This disc closes the dry hull of an underwater vehicle against its flooded nose. The sea presses on its front: 20 bar in service, 40 bar at proof. Twelve are needed each year.

It sits in a 156 mm bore against a ledge of 136 mm inside diameter. A threaded ring presses on its front face, which must lie 22 mm ahead of the ledge. A 3 mm dowel in the ledge, 72 mm above centre, sets its angle.

Five fittings pass through, each with an M14 x 1 stem and a 19 mm hexagon sealing on the front face. From centre (port, up) they are at (-8, 54), (19, 52), (44, 35), (50, -14) and (30, -46). In front it carries the nose frame on four M4 screws at (±22, -12) and (±22, 30), and two 24 mm zinc anodes at (0, -50) and (-30, -44). Behind, an electronics tray hangs on M4 screws at (±49, 14), and an earthing lug needs an M3.

As a plate resting on the 136 mm ledge, 22 mm thick, it sees about 1.24 x 4 MPa x (68 / 22)² = 47 MPa at proof pressure. Even three times that at the edge of a port is 140 MPa, about half the yield of 6061-T6.

The thickness also gives the rim room for two O-ring grooves, 4.8 mm wide for 3.5 mm cord, at 6.5 and 15.5 mm from the back. The rim is 0.15 mm smaller than its bore.

Only the five ports go right through, and each fitting seals its own on the flat front face. Every other hole is blind, so a loose screw can't open a leak.

I turn the disc from bar, so that rim and grooves run true together, and drill it in a jig. The anodes' seats and the lug's spot stay bare, because anodising would insulate them.

The model, in OpenSCAD:

```openscad
// Front bulkhead.

$fn = 96;
eps = 0.01;

FORE = [0, 90, 0];  // turns +z to the way that a hole is drilled
AFT = [0, -90, 0];
PITCH = [[3, 0.5], [4, 0.7]];  // ISO 261 coarse
GROOVE_WIDTH = 4.8;  // ISO 3601 housing for the hull cord
SQUEEZED = 0.8;  // groove depth over cord
DRILL_POINT = tan(90 - 118 / 2);

HULL_CORD = 3.5;
BOND_ANGLE = 45;
BOND_SCREW_L = 6;
BOND_LUG_T = 0.8;

BULKHEAD_D = 156;
BULKHEAD_T = 22;
BULKHEAD_RINGS = [6.5, 15.5];
BULKHEAD_OUT_R = (BULKHEAD_D - 0.15) / 2;
BULKHEAD_CHAMFER = 1;
DOWEL_R = 72;
PORT_M = 14;
// each wet unit has its own connector, and comes off with its lead and plug
SENSOR_PORTS = [
    [-8, 54],  // altimeter
    [19, 52],  // forward sonar
    [44, 35],  // camera
];
MAGNET_PORT = [50, -14];
RELIEF_PORT = [30, -46];
FRONT_PORTS = concat(SENSOR_PORTS, [MAGNET_PORT, RELIEF_PORT]);
ANODES = [[0, -50], [-30, -44]];
FRAME_SCREWS = [for (y = [-22, 22], z = [-12, 30]) [y, z]];
TRAY_SCREWS = [[-49, 14], [49, 14]];
BULKHEAD_BOND_R = 58;


// A hole as the drill leaves it, with its point; depth is of the full diameter.
module drilled(d, depth) {
    rotate_extrude()
        polygon([
            [0, -1],
            [d / 2, -1],
            [d / 2, depth],
            [0, depth + d / 2 * DRILL_POINT],
        ]);
}

// A tapped hole for a screw that enters by `engaged`.
module tapped(m, engaged) {
    pitch = lookup(m, PITCH);
    drilled(m - pitch, engaged + 3.4 * pitch);
    translate([0, 0, -1])
        cylinder(d = m, h = engaged + 1.7 * pitch + 1);
}

// The turned disc, with its chamfers and O-ring grooves.
module disc() {
    r = BULKHEAD_OUT_R;
    c = BULKHEAD_CHAMFER;
    rotate([0, 90, 0])
        rotate_extrude($fn = 360)
            difference() {
                polygon([
                    [0, 0],
                    [r - c, 0],
                    [r, c],
                    [r, BULKHEAD_T - c],
                    [r - c, BULKHEAD_T],
                    [0, BULKHEAD_T],
                ]);
                for (x = BULKHEAD_RINGS)
                    translate([BULKHEAD_D / 2 - SQUEEZED * HULL_CORD, x - GROOVE_WIDTH / 2])
                        square([6, GROOVE_WIDTH]);
            }
}


difference() {
    disc();

    for (p = FRONT_PORTS)
        translate([-eps, p[0], p[1]])
            rotate(FORE)
                cylinder(d = PORT_M, h = BULKHEAD_T + 2 * eps);

    // aft face
    for (p = TRAY_SCREWS)
        translate([0, p[0], p[1]])
            rotate(FORE)
                tapped(4, 8);
    translate([0, 0, DOWEL_R])
        rotate(FORE)
            drilled(3.1, 5);

    // front face
    for (p = FRAME_SCREWS)
        translate([BULKHEAD_T, p[0], p[1]])
            rotate(AFT)
                tapped(4, 8);
    for (p = ANODES)
        translate([BULKHEAD_T, p[0], p[1]])
            rotate(AFT)
                tapped(4, 6);

    // bond screw; 90 degrees take the top to starboard
    rotate([BOND_ANGLE, 0, 0])
        translate([0, 0, BULKHEAD_BOND_R])
            rotate(FORE)
                tapped(3, BOND_SCREW_L - BOND_LUG_T);
}
```
